- Carries a glass code disc and a ring magnet on the rear end of a motor shaft, at up to 3000 r/min.
- Datum: end face of the shaft stub, z = 0, outward positive.
- Stub: taper 1:10, 9 mm diameter at z = 0 and 10 mm at z = −10; M3 thread in its end, 7 mm deep.
- Code disc: 46 mm outside, 16.1 mm bore, 1 mm thick, glued on. An optical sensor faces it at z = 2 and reads across 1 to 2 mm.
- Turn magnet: 16 × 9 × 3 mm, glued on, from z = 3 to 6, inside a circuit board's 20 mm bore.
- The stub comes through a fixed 24 mm hole that ends at z = −7.8.
- Up to about 100 °C. Build rate 10,000 a year.

The code tracks must run true, so the hub seats on the taper without play, and one M3 screw draws it home. The bore runs 0.5 mm past the stub's end, so the taper seats before the hub bottoms.

Everything is concentric, which suits turning from 6061-T6 bar. Aluminium also does not short the magnet's field as steel would.

A 28 mm flange, 2 mm thick, gives the glass a broad glued seat. It places the disc's outer face at z = 0.8, or 1.2 mm from the sensor. That is near the low end of the range on purpose, since the gap opens as the taper is drawn home. The 16 mm body leaves the disc 0.05 mm all round, in which its tracks are centred before the glue sets.

The end steps down to 8.94 mm for the magnet, leaving 0.03 mm a side for glue. A 3.4 mm hole takes the screw.

CAD program (FreeCAD, mm):

```python
"""Encoder hub. Here z = 0 is its inner end, which sits at z = -9 from the stub's end face; outward is positive.

TAPER, as (radius, z), and CODE_HUB_Z count from the motor's flange face, 166 mm inward of the stub's end.
"""

import FreeCAD as App
import Part
from FreeCAD import Vector

CLEARANCE = {2.5: 2.9, 3: 3.4, 4: 4.5, 5: 5.5, 6: 6.6}
GLUE = 0.03
TAPER = ((5, 156), (4.5, 166))  # 1 : 10 encoder stub
CODE_HUB_Z = 157
CODE_HUB_L = 15
TURN_MAGNET = (9, 16, 3)  # bore, outside, length; on the end of the hub
CODE_HUB_D = 16
CODE_HUB_FLANGE = (28, 6.8, 8.8)  # diameter, from, to; the sensor's gap widens as the taper is drawn home and the housing warms


def section(points):
    """Half the section of a round piece, to revolve about z."""
    corners = [Vector(r, 0, z) for r, z in points]
    return Part.Face(Part.makePolygon(corners + corners[:1]))


def taper_r(z):
    (r0, z0), (r1, z1) = TAPER
    return r0 + (r1 - r0) * (z - z0) / (z1 - z0)


CODE_HUB_FLOOR = TAPER[1][1] + 0.5 - CODE_HUB_Z
CODE_HUB_BORE = [(taper_r(CODE_HUB_Z) + 0.3, 0), (taper_r(CODE_HUB_Z + 0.3), 0.3), (taper_r(CODE_HUB_Z + CODE_HUB_FLOOR), CODE_HUB_FLOOR)]
CODE_HUB_FRONT = [(CODE_HUB_D / 2 - 0.3, 0), (CODE_HUB_D / 2, 0.3), (CODE_HUB_D / 2, CODE_HUB_FLANGE[1]), (CODE_HUB_FLANGE[0] / 2, CODE_HUB_FLANGE[1]), (CODE_HUB_FLANGE[0] / 2, CODE_HUB_FLANGE[2])]
MAGNET_SEAT = (TURN_MAGNET[0] / 2 - GLUE, CODE_HUB_L - TURN_MAGNET[2])
CODE_HUB_REAR = [(MAGNET_SEAT[0] - 0.3, CODE_HUB_L), (MAGNET_SEAT[0], CODE_HUB_L - 0.3), MAGNET_SEAT, (CODE_HUB_D / 2 - 0.3, MAGNET_SEAT[1]), (CODE_HUB_D / 2, MAGNET_SEAT[1] - 0.3),
                 (CODE_HUB_D / 2, CODE_HUB_FLANGE[2])]

screw_r = CLEARANCE[3] / 2
hub = section([*CODE_HUB_FRONT, *CODE_HUB_REAR[::-1], (screw_r, CODE_HUB_L), (screw_r, CODE_HUB_FLOOR), *CODE_HUB_BORE[::-1]])
result = hub.revolve(Vector(0, 0, 0), Vector(0, 0, 1), 360)
Part.show(result)
```
